- A test cabinet's floor is a folded steel tray, 1.21 mm thick, hung by its two side edges between rails 980 mm apart, each edge on two screws 650 mm apart. This part keeps it from sagging under a computer.
- The computer weighs 7 kg and stands near mid-span. Its flat base lies on the floor, right across the line where this part runs; its screws are 150 mm before and behind that line.
- Wanted: under 1 mm sag from the computer.
- Room under the floor sheet: 23.8 mm down to the tray's lower edge, and 976 mm between its side returns.
- The floor is coated after this part is joined to it.
- Indoors, 12 a year.

With under 24 mm of depth, the metal has to sit as far from the floor sheet as it can. A hat section does that: crown about 42 mm wide, 22 mm deep, with two 12 mm flanges that lie flat on the floor. It stays inside the tray's returns.

I laser-cut and fold it from 0.91 mm DC01, the same steel as the floor, so that it can be spot-welded through the flanges and powder-coated together with it. The section has about 7,350 mm⁴. By itself, 69 N in the middle of 980 mm sags it about 0.88 mm. Together with the 64 mm strip of floor that it is welded to, it has about 15,000 mm⁴ and sags 0.43 mm. Its ends hang on the tray's edges, which give up to 0.3 mm between their screws (40 N in the middle of 650 mm, on about 3,900 mm⁴ of folded edge). That makes about 0.7 mm, under the 1 mm wanted.

This counts on the computer's flat base, which brings the weight down on this part. A computer on raised feet at the screws would bend the bare sheet, and would need a stiffener under each pair of feet.

It is 970 mm long, which leaves about 3 mm to the return at each end.

The part in build123d (millimetres):

```python
"""Floor stiffener. A hat section under the computer; its flanges lie on z = 0, the floor's underside, and z points down."""

from build123d import *

UP, DOWN, LEFT, RIGHT, FRONT, REAR = (Vector(*v) for v in ((0, 0, 1), (0, 0, -1), (-1, 0, 0), (1, 0, 0), (0, -1, 0), (0, 1, 0)))
THIN = 0.91
BASE_BAR = 60
WIDTH = 1100
RAIL_L = WIDTH - 2 * BASE_BAR
STIFFENER = (40, 22, 12)


def outline(corners):
    """A sketch through corners (x, y) or (x, y, radius)."""
    if sum(a[0] * b[1] - a[1] * b[0] for a, b in zip(corners, [*corners[1:], corners[0]])) < 0:
        corners = corners[::-1]
    with BuildSketch() as sketch:
        Polygon(*[c[:2] for c in corners], align=None)
        for x, y, radius in (c for c in corners if len(c) > 2 and c[2]):
            fillet(sketch.vertices().sort_by_distance((x, y, 0))[0], radius)
    return sketch.sketch


def strip(line, t, radii=None):
    """The section of folded sheet that lies to the left of line; inside radii are one thickness unless given by corner number."""
    line, near, far = [Vector(*p) for p in line], [], []
    for k, p in enumerate(line):
        before = (p - line[k - 1] if k else line[1] - p).normalized()
        after = (line[k + 1] - p).normalized() if k < len(line) - 1 else before
        turn, r = before.cross(after).Z, (radii or {}).get(k, t)
        q = p + UP.cross(before + after) * (t / (1 + before.dot(after)))
        near.append((p.X, p.Y, 0 if abs(turn) < 1e-6 else r + t * (turn > 0)))
        far.append((q.X, q.Y, 0 if abs(turn) < 1e-6 else r + t * (turn < 0)))
    return near + far[::-1]


def prism(sketch, z0, z1, plane=Plane.XY, mode=Mode.ADD):
    """Extrudes a sketch, or a list of corners, from z0 to z1 of a plane."""
    sketch = outline(sketch) if isinstance(sketch, list) else sketch
    extrude([plane.offset(z0).location * face for face in sketch.faces()], amount=z1 - z0, dir=plane.z_dir, mode=mode)


ALONG_X = Plane.YZ

width, depth, flange = STIFFENER
half = [(width / 2, depth - THIN), (width / 2, 0), (width / 2 + flange, 0)]
with BuildPart() as part:
    prism(strip([(-y, z) for y, z in half[::-1]] + half, THIN), 5 - RAIL_L / 2, RAIL_L / 2 - 5, ALONG_X)

result = part.part
```
